In each pole of a 630 A breaker two of these pieces lie side by side in a 12.6 mm slot of a rotor and form the moving contact, sharing the current between two common tips; a year takes 80,000. Measured from the 5 mm pin they sit on, the tips (10 mm long, 12 wide) are brazed 37 mm out at either end, on seats level with the pin's centre that face opposite ways, and both must press alike without adjustment. At contact a fixed horn lies 5 mm in front of each seat, on the side the seat faces, from 24 mm outwards, and two springs, 14.5 mm off the pin and at 15° to the seat level, each push with 107 N when the contacts are fully closed.

The pair has 12 mm of thickness to carry 630 A, so each blade is 6 mm copper, pierced and blanked. The arms are 16 mm deep: 2 × 6 × 16 = 192 mm², or 3.3 A/mm². Round the pin the depth grows to 19 mm, which leaves 160 mm² beside the hole.

A straight arm would reach 8 mm from the pin's centre towards the horn and run into it at 5 mm. I lean the arms by 15°, so the lower edge passes about 3 mm clear where the horn begins, and step the ends back to the seat level.

The hole is a slot, 5.7 by 5.1 mm. The blade can shift across its length on the pin, and the two tips share the spring force. A lug on each arm gives the springs a square face. The tip seats are ground after blanking, because the braze needs them flat.

The part in FreeCAD (millimetres):

```python
"""Bridge blade. Two of them, side by side under the same tips, make a bridge. It floats on its pin, so that both tips press alike."""

from math import cos, radians, sin, tan
import FreeCAD as App
import Part
from FreeCAD import Vector

TILT = 15
BLADE_T = 6
BRIDGE_V = 8
BRIDGE_HUB = 9.5
BRIDGE_PIN = 5
SPRING_LUG = 13
RUN = 0.1


def turned(point, angle):
    u, v, a = point[0], point[1], radians(angle)
    return u * cos(a) - v * sin(a), u * sin(a) + v * cos(a)


def tilted(corners, angle):
    return [(*turned(c, angle), *c[2:]) for c in corners]


def opposite(corners):
    return [(-u, -v, *r) for u, v, *r in corners]


def outline(corners):
    """A face from corners (x, y), or (x, y, radius)."""
    points = [Vector(c[0], c[1], 0) for c in corners]
    pieces = []
    for i, (x, y, *radius) in enumerate(corners):
        p = points[i]
        if radius:
            r = radius[0]
            before = (points[i - 1] - p).normalize()
            after = (points[(i + 1) % len(points)] - p).normalize()
            half = before.getAngle(after) / 2
            reach = r / tan(half)
            middle = (before + after).normalize() * (r / sin(half) - r)
            pieces.append((p + before * reach, p + middle, p + after * reach))
        else:
            pieces.append((p,))
    edges = []
    for i, piece in enumerate(pieces):
        edges.append(Part.LineSegment(pieces[i - 1][-1], piece[0]).toShape())
        if len(piece) == 3:
            edges.append(Part.Arc(*piece).toShape())
    return Part.Face(Part.Wire(edges))


def slot(length, width):
    """A face with round ends, long in y."""
    r, s = width / 2, (length - width) / 2
    return Part.Face(Part.Wire([
        Part.LineSegment(Vector(r, -s, 0), Vector(r, s, 0)).toShape(),
        Part.Arc(Vector(r, s, 0), Vector(0, s + r, 0), Vector(-r, s, 0)).toShape(),
        Part.LineSegment(Vector(-r, s, 0), Vector(-r, -s, 0)).toShape(),
        Part.Arc(Vector(-r, -s, 0), Vector(0, -s - r, 0), Vector(r, -s, 0)).toShape(),
    ]))


stock = 0

root = [(3.5, -BRIDGE_HUB), (5.5, -BRIDGE_V), (26, -BRIDGE_V, 3)]
back = [(33, BRIDGE_V, 4), (20.5, BRIDGE_V, 2), (17, 15.5, 1.5), (SPRING_LUG, 19), (SPRING_LUG, BRIDGE_HUB)]
arm = [*tilted(root, TILT), (29.8, 1, 1.5), (31.5 + 1.7 * stock, -stock), (43 - stock, -stock), (45, 2, 2), (45, 10.5, 3), *tilted(back, TILT)]
blade = outline(arm + opposite(arm)).extrude(Vector(0, 0, BLADE_T))
pin_slot = slot(BRIDGE_PIN + 0.7, BRIDGE_PIN + RUN).extrude(Vector(0, 0, BLADE_T))

result = blade.cut(pin_slot)
Part.show(result)
```
